A round steel tube, 25.4 mm outside and 21.2 mm inside, ties the two handrails of a warehouse ladder together at the back of the platform and needs an end piece at each side, 2,000 a year. The tube is 609 mm long and goes between two 6.35 mm thick tabs whose inner faces are 617 mm apart; through each tab comes an M10 x 25 screw with a 2.2 mm lock washer. The joint holds a pull of 300 N, and the tube with its ends is coated as one piece.

The tube's wall is too thin to hold a screw, so the end piece brings the thread. It is turned from 25.4 mm S235 bar, a steel that welds well, and parted off in one chucking.

A 4 mm flange of the tube's own diameter fills the gap to the tab and gives the weld an edge to match the tube's. Behind it an 18 mm spigot of 20.8 mm diameter centres the piece with 0.2 mm of room all round, and a 1 mm chamfer leads it in.

The M10 thread goes right through the 22 mm. The screw reaches 25 - 6.35 - 2.2 = 16.4 mm into it, more than one and a half diameters. The through hole also vents the tube while it is welded. The thread is masked for coating.

The part in FreeCAD (millimetres):

```python
"""Bar end. Outer face on z = 0, tapped M10 right through."""

import FreeCAD as App
import Part
from FreeCAD import Vector

TUBE = 25.4
HALF = TUBE / 2
END_L, END_FLANGE, END_D, END_THREAD = 22, 4, 20.8, 10  # threaded ends of the top bar

flange = Part.makeCylinder(HALF, END_FLANGE, Vector(0, 0, -END_FLANGE))

plug = Part.makeCylinder(END_D / 2, END_L - END_FLANGE, Vector(0, 0, -END_L))
tip = [e for e in plug.Edges if e.BoundBox.ZMax < -END_L + 0.1]
plug = plug.makeChamfer(1, tip)

bore = Part.makeCylinder(END_THREAD / 2, END_L + 2, Vector(0, 0, -END_L - 1))

result = flange.fuse(plug).cut(bore).removeSplitter()
Part.show(result)
```
